Please draw the tube that connects a vacuum gauge to a 1/4 inch face-seal fitting. Datum is the crest of its sealing bead; everything else lies behind it.

The standard sets the head: bore 4.6, bead on a 7.85 circle and 0.4 proud, head 11.4, then a 12.65 collar whose rear face is 4.8 behind the crest. The neck behind is 8.9. A nut, 20.6 long with a 9.1 bore, pulls on the collar. It is put on before the tube is joined to the gauge, and must slide back far enough to bare the whole head, so that the gasket can be changed.

The rear joins a 316L chamber, 8.9 outside at that point, with a socket 6.54 by 1.5 deep, its mouth chamfered 0.25. The joint must be helium-tight. Besides the gasket's squeeze, the tube carries 170 N of pull from pressure and cable. 10,000 a year.

The chamber is 316L and the joint must be helium-tight, so this is 316L too, turned from bar and welded.

The nut sets the length. Slid back against the chamber it takes 20.6 mm, and the head needs 4.8 more, 25.4 in all. The tube is 25.5 mm from the joint to the crest.

At the rear a spigot 6.5 by 1.3 centres it in the socket with 0.04 mm play on diameter. It is 0.2 mm shorter than the socket, so the 8.9 shoulders meet and the weld seam closes without a step.

The seam is the weakest section, 8.9 outside and 7.04 inside the chamfer: 23.3 mm², so 170 N gives about 7 MPa.

The bead is a shallow arc, 1.6 wide at its base. Two tools meet at its crest, so the crest is lapped afterwards; any step there would leak. Collar and head have 0.2 mm edge breaks.

CAD program (FreeCAD, mm):

```python
"""Gland. z runs forward along the axis from the weld shoulder at z = 0; the bead's crest, the datum, is at z = 25.5.

CONE_END and GLAND_TIP are the places of these two along the whole gauge; only their difference counts here.
"""

import FreeCAD as App
import Part
from FreeCAD import Vector

CONE_END = 16.5
SPIGOT_D = 6.5
SPIGOT_L = 1.3
EDGE = 0.2
GLAND_TIP, GLAND_BORE, NECK_D, HEAD_D = 42, 4.6, 8.9, 11.4
BEAD_CIRCLE, BEAD_H, BEAD_W = 7.85, 0.4, 1.6
SHOULDER_D = 12.65
SHOULDER_BACK = 4.8
SHOULDER_L = 1.2
GLAND_L = GLAND_TIP - CONE_END
GLAND_FACE, GLAND_SHOULDER = GLAND_L - BEAD_H, GLAND_L - SHOULDER_BACK


def half_section(*points):
    """A face to revolve about z, from (diameter, z) points."""
    corners = [Vector(d / 2, 0, z) for d, z in points]
    return Part.Face(Part.makePolygon(corners + corners[:1]))


gland = half_section(
    (GLAND_BORE, -SPIGOT_L), (SPIGOT_D - 2 * EDGE, -SPIGOT_L), (SPIGOT_D, EDGE - SPIGOT_L), (SPIGOT_D, 0), (NECK_D, 0),
    (NECK_D, GLAND_SHOULDER), (SHOULDER_D - 2 * EDGE, GLAND_SHOULDER), (SHOULDER_D, GLAND_SHOULDER + EDGE), (SHOULDER_D, GLAND_SHOULDER + SHOULDER_L),
    (HEAD_D, GLAND_SHOULDER + SHOULDER_L + (SHOULDER_D - HEAD_D) / 2), (HEAD_D, GLAND_FACE - EDGE), (HEAD_D - 2 * EDGE, GLAND_FACE),
    (GLAND_BORE, GLAND_FACE)).revolve(Vector(0, 0, 0), Vector(0, 0, 1), 360)

# sealing bead
inner = Vector((BEAD_CIRCLE - BEAD_W) / 2, 0, GLAND_FACE)
crest = Vector(BEAD_CIRCLE / 2, 0, GLAND_FACE + BEAD_H)
outer = Vector((BEAD_CIRCLE + BEAD_W) / 2, 0, GLAND_FACE)
bead = Part.Face(Part.Wire([Part.Arc(inner, crest, outer).toShape(), Part.LineSegment(outer, inner).toShape()]))
bead = bead.revolve(Vector(0, 0, 0), Vector(0, 0, 1), 360)

result = gland.fuse(bead).removeSplitter()
Part.show(result)
```
